An encoder has to sit on the back of a holding brake, and neither has holes that suit the other. The adapter between them is wanted, 300 a year. All positions are from the axis of the 8 mm shaft that runs through. The brake is 56 mm across and 32 mm long, with three through holes for M3 × 40 screws on a 48 mm circle, 120° apart; the same screws go on into a block beyond and need at least 4.5 mm of thread there. The encoder has a 2 mm flange with two holes 46 mm apart, on a line square to one of the brake's screws, and comes with M3 × 4 screws, which must not touch the brake. It weighs 18 g; the brake's torque is 1 N m.

The two sets of screws settle the thickness. An M3 × 4 screw goes 2 mm beyond the encoder's flange. In a 3 mm plate it has four turns of thread and ends 1 mm short of the brake. The long screws lose the same 3 mm and still reach 5 mm into the block.

With so few turns I want a strong thread, so the plate is 304 stainless rather than aluminium. It is a flat disc, cut by laser; the two M3 holes are then tapped and the burrs tumbled off.

The disc is 58 mm across, so the three screw heads on the 48 mm circle have a full seat with 2 mm to spare. Their holes are 3.4 mm. The middle hole of 12 mm clears the turning shaft by 2 mm. The brake's torque puts only about 14 N on each long screw.

CAD program (OpenSCAD, mm):

```openscad
// Encoder plate.

$fn = 96;

eps = 0.01;

CLEAR_M3 = 3.4;
BRAKE_D = 56;
BRAKE_PCD = 48;
ENCODER_PLATE_T = 3;
ENCODER_EARS = 46;

module drill(d, depth) {
    translate([0, 0, -eps])
        cylinder(d = d, h = depth + 2 * eps);
}

module brake_screws() {
    for (n = [0 : 2])
        rotate([0, 0, 120 * n])
            translate([BRAKE_PCD / 2, 0, 0])
                children();
}

module encoder_screws() {
    for (side = [-1, 1])
        translate([0, side * ENCODER_EARS / 2, 0])
            children();
}

module encoder_plate() {
    difference() {
        cylinder(d = BRAKE_D + 2, h = ENCODER_PLATE_T, $fn = 192);
        drill(12, ENCODER_PLATE_T);
        brake_screws() drill(CLEAR_M3, ENCODER_PLATE_T);
        encoder_screws() drill(3, ENCODER_PLATE_T);
    }
}

encoder_plate();
```
